A hub-motor wheel turns on this fixed axle, and 300 are needed a year. Positions run outward from the tyre's middle. A clamp with a 16 mm half-round seat and a flat cap 6.5 mm above centre grips it from -87 to -52 mm. A 17 x 35 x 10 bearing sits at -19 to -9, a 15 x 32 x 9 bearing at 19 to 28, and a 17 mm lip seal runs just inboard of the first. The motor's stator carrier, bore 17 mm with a 5 mm key, sits at 3 to 17 and reacts 12 N m. A 7 mm motor cable must pass from the inner end to the windings near -3 mm. At assembly a 6 mm rod in the outer end guides the magnets. The worst blow is 1.8 kN at the tyre; the inner part meets water and grit.

Bending is worst at the clamp's edge: 1.8 kN × 52 mm = 94 N m. With the flat and a 9 mm cable bore, the 15.96 mm shank has a modulus of about 316 mm³ there, so it sees 300 MPa. Mild steel would yield; quenched and tempered 42CrMo4 has 750 MPa.

I turn it from both ends. A 21 mm collar from -9 to 3 mm locates the inner bearing on one side and the carrier on the other, and gives metal round the 8 mm cross hole where the leads come out. The bore ends at 1 mm, so the keyway lies over solid steel.

The seal's track is 16.9 mm, so the 17 mm bearing slides over it freely. Track and seats are ground in one holding. Nickel plating, with the seats masked, gives the seal a hard, rustproof surface. A 12 mm deep hole in the tip takes the guide rod.

The model, in CadQuery:

```python
"""Axle."""

import cadquery as cq

TRACK = 570
CLAMP_X = 215.5
CLAMP_W = 35
MANDREL_D = 6
MANDREL_DEPTH = 12
OUTER_BEARING, OUTER_BEARING_Z = (15, 32, 9), 19  # 6002, clearance C3
INNER_BEARING, INNER_BEARING_Z = (17, 35, 10), -19  # 6003, clearance C3
LIP_SEAL = (17, 30, 7)
AXLE_D, AXLE_FLAT, AXLE_END_Z, AXLE_BORE = 16, 6.5, -85, 9
AXLE_PLAY, SEAL_RAMP = 0.04, 1.5
SEAL_TRACK_D = LIP_SEAL[0] - 0.1  # within h11, DIN 3760; once plated, it still lets the bearing pass
AXLE_STEP_Z = CLAMP_X + CLAMP_W / 2 - TRACK / 2
COLLAR_D, LEAD_HOLE, LEAD_Z = 21, 8, -3
KEY, KEY_Z, KEY_DEPTHS = (5, 12), 10, (3, 2.4)  # DIN 6885 A
KEYWAY_W = KEY[0] - 0.02  # P9
WEB_Z = 3
CARRIER_PRESS = 0.04

COVER_BOSS_Z = INNER_BEARING_Z + INNER_BEARING[2]
AXLE_TIP_Z = OUTER_BEARING_Z + OUTER_BEARING[2]
SHANK_D, SEAT_D = AXLE_D - AXLE_PLAY, INNER_BEARING[0] + CARRIER_PRESS
AXLE_INNER = [
    (0, AXLE_END_Z),
    (SHANK_D / 2 - 0.6, AXLE_END_Z),
    (SHANK_D / 2, AXLE_END_Z + 0.6),
    (SHANK_D / 2, AXLE_STEP_Z),
    (SEAL_TRACK_D / 2, AXLE_STEP_Z + SEAL_RAMP),
    (SEAL_TRACK_D / 2, INNER_BEARING_Z),
    (INNER_BEARING[0] / 2, INNER_BEARING_Z),
    (INNER_BEARING[0] / 2, COVER_BOSS_Z),
    (COLLAR_D / 2, COVER_BOSS_Z),
]
AXLE_OUTER = [
    (COLLAR_D / 2, WEB_Z),
    (SEAT_D / 2, WEB_Z),
    (SEAT_D / 2, OUTER_BEARING_Z - 0.3),
    (SEAT_D / 2 - 0.3, OUTER_BEARING_Z),
    (OUTER_BEARING[0] / 2, OUTER_BEARING_Z),
    (OUTER_BEARING[0] / 2, AXLE_TIP_Z - 0.5),
    (OUTER_BEARING[0] / 2 - 0.5, AXLE_TIP_Z),
    (0, AXLE_TIP_Z),
]
KEY_Y = INNER_BEARING[0] / 2 - KEY_DEPTHS[0]

axle = cq.Workplane("XZ").polyline(AXLE_INNER + AXLE_OUTER).close().revolve(360, (0, 0, 0), (0, 1, 0))

bore = (
    cq.Workplane("XY", origin=(0, 0, AXLE_END_Z))
    .circle(AXLE_BORE / 2)
    .extrude(LEAD_Z + LEAD_HOLE / 2 - AXLE_END_Z)
)
mandrel_hole = cq.Workplane("XY", origin=(0, 0, AXLE_TIP_Z)).circle(MANDREL_D / 2).extrude(-MANDREL_DEPTH)
flat = cq.Workplane("XY", origin=(0, AXLE_FLAT, AXLE_END_Z)).box(
    2 * AXLE_D, AXLE_D - AXLE_FLAT, AXLE_STEP_Z - AXLE_END_Z, centered=(True, False, False)
)
lead_hole = cq.Workplane("XZ", origin=(0, 0, LEAD_Z)).circle(LEAD_HOLE / 2).extrude(-COLLAR_D)
keyway = cq.Workplane("XZ", origin=(0, KEY_Y, KEY_Z)).slot2D(KEY[1], KEYWAY_W, 90).extrude(-KEY[0])

result = axle.cut(bore).cut(mandrel_hole).cut(flat).cut(lead_hole).cut(keyway)
```
